This cover closes the back of a ward robot's base, over live power parts, and comes off backward to free the battery. All sizes are from the floor midway between the drive wheels. It continues a front cover that ends 95 mm behind the axle: 468 wide at 88 high, sides leaning in 3 degrees, deck at 185, and a raised middle 310 wide up to 214. A skirt's hem hangs above at 216. Two M4 posts end 182 high, at 170 to each side and 256 back. The rear wall, within 300 of the axle, carries at 150 high two M6 charge contacts with 22 mm heads at 60 to each side, a 12 mm socket 120 to the left and a 16 mm button 120 to the right. In its middle sit two 16 mm sonar transducers, 26 apart at 154 high, and a docking eye at 120 high with M3 screws 40 to each side. Fifty a year, with cheap tooling.

Live parts behind the wall call for flame-retardant ABS, and 50 a year for vacuum forming, which needs only a simple form. The shell is 3 mm thick, so its deck lies on the posts at 182 and its top comes out at 185. The walls keep the front cover's 3 degrees and the raised middle leans 5, so that the shell leaves its form. That middle is open on top and ends 2 mm under the hem, so the cover slides straight out.

The rear wall stands 280 behind the axle, with slanted corners rounded at 45 mm. The cut edge stays 0.3 mm back from the seam. After forming, the openings are drilled in a jig. Contacts, socket, button and the docking eye's screws each get a flat routed seat 0.7 mm deep, which leaves 2.3 mm of wall. The contacts' seats are 24 mm across for their 22 mm heads. Two 4.5 mm holes in the deck take the M4 screws, the only ones to undo.

The part in FreeCAD (millimetres):

```python
"""Rear cover."""

import math
import FreeCAD as App
import Part
from FreeCAD import Vector

SIDES = (1, -1)  # left, right
SEAM = 0.3  # each shell stands back so far from a seam
CLEAR = {3: 3.4, 4: 4.5, 5: 5.5, 6: 6.6}  # clearance holes; a tapped hole is drawn at its thread's diameter
BASE_WALL = 3
BASE_FRONT, BASE_REAR, BASE_HALF = -280, 280, 234  # the rear repeats the front
BASE_CHAMFER, BASE_ROUND, BASE_DRAFT = (39, 73), 45, 3
DECK_Z, DECK_EDGE = 185, 9
PEDESTAL, PEDESTAL_ROUND, PEDESTAL_TOP, PEDESTAL_DRAFT = (310, 330), 70, 214, 5  # it ends under the hem, so that the covers slide out
COVER_Z = 88
COVER_SEAM = 95
REAR_COVER_POSTS = [(s * 170, 256) for s in SIDES]  # a driver passes the skirt here
SONAR_Z, SONAR_PITCH, SONAR_D = 154, 26, 16
DOCK_SCREWS = [(-40, 0), (40, 0)]
CONTACT_X, CONTACT_Z, SOCKET_X, REAR_DOCK_Z, RELEASE_X = 60, 150, 120, 120, -120  # on the rear wall
SPOT_FACE = 0.7  # depth of the flat seats of the fittings there
PANEL_HOLE = 16.2


def tan(degrees):
    return math.tan(math.radians(degrees))


def rounded_wire(corners, radius, inset, z):
    """A convex outline, counterclockwise, with rounded corners, moved inwards by inset."""
    points = [Vector(x, y, z) for x, y in corners]
    arcs = []
    for i, corner in enumerate(points):
        before = (corner - points[i - 1]).normalize()
        after = (points[(i + 1) % len(points)] - corner).normalize()
        normals = [Vector(d.y, -d.x, 0) for d in (before, after)]
        outward = (normals[0] + normals[1]).normalize()
        centre = corner - outward * (radius / outward.dot(normals[0]))
        r = radius - inset
        arcs.append([centre + n * r for n in (normals[0], outward, normals[1])])
    edges = []
    for i, (start, middle, end) in enumerate(arcs):
        edges.append(Part.Arc(start, middle, end).toShape())
        edges.append(Part.LineSegment(end, arcs[(i + 1) % len(arcs)][0]).toShape())
    return Part.Wire(edges)


def base_plan(inset, z):
    (across, along), half = BASE_CHAMFER, BASE_HALF
    side = [(half - across, BASE_FRONT), (half, BASE_FRONT + along), (half, BASE_REAR - along), (half - across, BASE_REAR)]
    return rounded_wire(side + [(-x, y) for x, y in side[::-1]], BASE_ROUND, inset, z)


def pedestal_plan(inset, z):
    x, y = PEDESTAL[0] / 2, PEDESTAL[1] / 2
    return rounded_wire([(x, -y), (x, y), (-x, y), (-x, -y)], PEDESTAL_ROUND, inset, z)


def base_skin(wall=0, low=COVER_Z, top=PEDESTAL_TOP):
    deck = DECK_Z - wall
    form = Part.makeLoft([base_plan(wall + (z - COVER_Z) * tan(BASE_DRAFT), z) for z in (low, deck)], True, True)
    rim = [e for e in form.Edges if abs(e.CenterOfMass.z - deck) < 1e-3]
    form = form.makeFillet(DECK_EDGE - wall, rim)
    pedestal = Part.makeLoft([pedestal_plan(wall + (z - DECK_Z) * tan(PEDESTAL_DRAFT), z) for z in (deck, top)], True, True)
    form = form.fuse(pedestal).removeSplitter()
    foot = [e for e in form.Edges
            if abs(e.CenterOfMass.z - deck) < 1e-3
            and abs(e.CenterOfMass.x) < PEDESTAL[0] / 2 + 1
            and abs(e.CenterOfMass.y) < PEDESTAL[1] / 2 + 1]
    return form.makeFillet(BASE_WALL + wall, foot)


def on_rear(x, z):
    """On the rear wall of the base cover."""
    return Vector(x, BASE_REAR - (z - COVER_Z) * tan(BASE_DRAFT), z)


def holes(solid, points, d, start, end, normal):
    """Holes at points, from start to end along the normal."""
    for point in points:
        solid = solid.cut(Part.makeCylinder(d / 2, end - start, point + normal * start, normal))
    return solid


UP = Vector(0, 0, 1)
REARWARD = Vector(0, 1, 0)
REAR_NORMAL = Vector(0, math.cos(math.radians(BASE_DRAFT)), math.sin(math.radians(BASE_DRAFT)))
SONARS = [Vector(s * SONAR_PITCH / 2, BASE_REAR - 3, SONAR_Z) for s in SIDES]
CONTACTS = [on_rear(s * CONTACT_X, CONTACT_Z) for s in SIDES]
SOCKET = on_rear(SOCKET_X, CONTACT_Z)
RELEASE = on_rear(RELEASE_X, CONTACT_Z)
DOCK = on_rear(0, REAR_DOCK_Z)  # the rear receiver steers the contacts onto the dock
DOCK_FIXINGS = [on_rear(x, REAR_DOCK_Z) for x, _ in DOCK_SCREWS]
POSTS = [Vector(x, y, DECK_Z) for x, y in REAR_COVER_POSTS]

rear_cover_holes = [
    (SONARS, SONAR_D + 0.2, REARWARD),
    ([SOCKET], 12.2, REAR_NORMAL),
    ([RELEASE], PANEL_HOLE, REAR_NORMAL),
    (CONTACTS, CLEAR[6], REAR_NORMAL),
    ([DOCK], 14, REAR_NORMAL),
    (DOCK_FIXINGS, CLEAR[3], REAR_NORMAL),
    (POSTS, CLEAR[4], UP),
]
rear_cover_seats = [([SOCKET], 15), ([RELEASE], 20), (CONTACTS, 24), (DOCK_FIXINGS, 8)]

base_shell = base_skin().cut(base_skin(BASE_WALL, COVER_Z - 1, PEDESTAL_TOP + 1))

cover = base_shell.common(Part.makeBox(600, 300, 300, Vector(-300, COVER_SEAM + SEAM, 0)))
for points, d, normal in rear_cover_holes:
    cover = holes(cover, points, d, -12, 2, normal)
for points, d in rear_cover_seats:
    cover = holes(cover, points, d, -SPOT_FACE, 2, REAR_NORMAL)

result = cover
Part.show(result)
```
